We need the upper pin of the cylinder that works each folding leg on the demolition robot.

Two carrier plates, 9.53 mm thick and 98 mm over their outsides, hold the pin in 30 mm holes. As welded and painted, that 98 mm can vary by 2 mm either way. The cylinder's eye, 77 mm wide, turns on the pin between them and has its own grease nipple. A bar on one plate stops rotation: 26 mm long, 6.35 mm thick, with its edge 17.7 mm from the pin's axis.

Room is the problem. When the leg folds, its side walls pass only 8 mm outside the carrier plates, at both ends of the pin.

The cylinder's valve gives way at 210 bar, which is 65 kN on the pin. Four in each machine, 600 a year.

With 8 mm at each end, a bolted cap won't go in: 6 mm of cap and 6.4 mm of bolt head already make 12.4. So one end has a flat 6 mm head and the other a groove for a standard 30 mm circlip. On a carrier of 98 mm the pin ends 5.7 mm outside the plate and clears the leg by 2.3 mm.

The groove starts 100 mm from the head. That leaves 2 mm for a shim over the nominal 98, and shims from 0 to 4 mm take up the weldment's scatter.

The narrowest carrier sets the end beyond the groove. At 96 mm, with the scatter shared by both plates, the leg's wall passes 9 mm outside the plate, and the leg can shift 0.5 mm sideways on its pivot. With 3 mm beyond the groove the pin would end 8.6 mm outside the plate, so the two could overlap by 0.1 mm and rub. The end is therefore 2.1 mm, the least that this circlip allows, and the pin is 103.7 mm long under the head. It ends 7.7 mm outside the plate, which leaves 0.8 mm clear.

The head is cut flat at 17.5 mm from the axis, against the bar. The eye has its own nipple, so the pin stays solid.

Bending decides the steel: 819 N m / 2,635 mm³ = 311 MPa, with the load spread over the eye. 42CrMo4 carries that. The pin is turned and grooved, then induction-hardened and ground to 29.94 mm for the turning eye, and zinc-plated.

The part in CadQuery (millimetres):

```python
"""Anchor pin."""

import cadquery as cq

PIN_PLAY = 0.06
PIN_HEAD = {20: 34, 25: 44, 30: 44, 35: 52, 40: 52}
PIN_HEAD_H = 6
PIN_FLAT = 4.5
RELIEF_R = 1  # the groove under a pin's head, where the grinding wheel runs out
BOX_W = 98  # over the cheeks of the first and third arm, and of the leg carriers
PINS = {"Anchor pin": (30, BOX_W)}
CLIP_GROOVE = (28.6, 1.6)
CLIP_END = 2.1  # the least that the circlip allows, so that the pin clears the leg on the narrowest carrier
CENTRE_HOLE = 5
CLIP_SHIM = 2  # under the circlip; it is chosen from 0 to 4 to suit the carrier as welded and painted


def headed_pin(diameter, length):
    """The head bears on z = 0."""
    r, head_r = (diameter - PIN_PLAY) / 2, PIN_HEAD[diameter] / 2
    return (
        cq.Workplane("XZ")
        .moveTo(0, -length)
        .lineTo(r - 1, -length)
        .lineTo(r, 1 - length)
        .lineTo(r, -2 * RELIEF_R)
        .threePointArc((r - RELIEF_R, -RELIEF_R), (r, 0))
        .lineTo(head_r, 0)
        .lineTo(head_r, PIN_HEAD_H - 2)
        .lineTo(head_r - 2, PIN_HEAD_H)
        .lineTo(0, PIN_HEAD_H)
        .close()
        .revolve(360, (0, 0), (0, 1))
    )


def flat_of(diameter):
    return PIN_HEAD[diameter] / 2 - PIN_FLAT


CLIP_AT = BOX_W + CLIP_SHIM
ANCHOR_L = CLIP_AT + CLIP_GROOVE[1] + CLIP_END


def make_anchor_pin():
    """It has a circlip for a cap, and the rod's eye has the nipple, so that the leg folds past it."""
    diameter, _ = PINS["Anchor pin"]
    beyond_flat = (
        cq.Workplane("YZ")
        .workplane(offset=flat_of(diameter))
        .rect(2 * diameter, 2 * diameter)
        .extrude(diameter)
    )
    clip_groove = (
        cq.Workplane("XZ")
        .polyline([
            (CLIP_GROOVE[0] / 2, -CLIP_AT - CLIP_GROOVE[1]),
            (diameter, -CLIP_AT - CLIP_GROOVE[1]),
            (diameter, -CLIP_AT),
            (CLIP_GROOVE[0] / 2, -CLIP_AT),
        ])
        .close()
        .revolve(360, (0, 0), (0, 1))
    )
    centre_hole = (
        cq.Workplane("XZ")
        .polyline([(0, -ANCHOR_L), (CENTRE_HOLE / 2, -ANCHOR_L), (0, CENTRE_HOLE / 2 - ANCHOR_L)])
        .close()
        .revolve(360, (0, 0), (0, 1))
    )
    return headed_pin(diameter, ANCHOR_L).cut(beyond_flat).cut(clip_groove).cut(centre_hole)


result = make_anchor_pin()
```
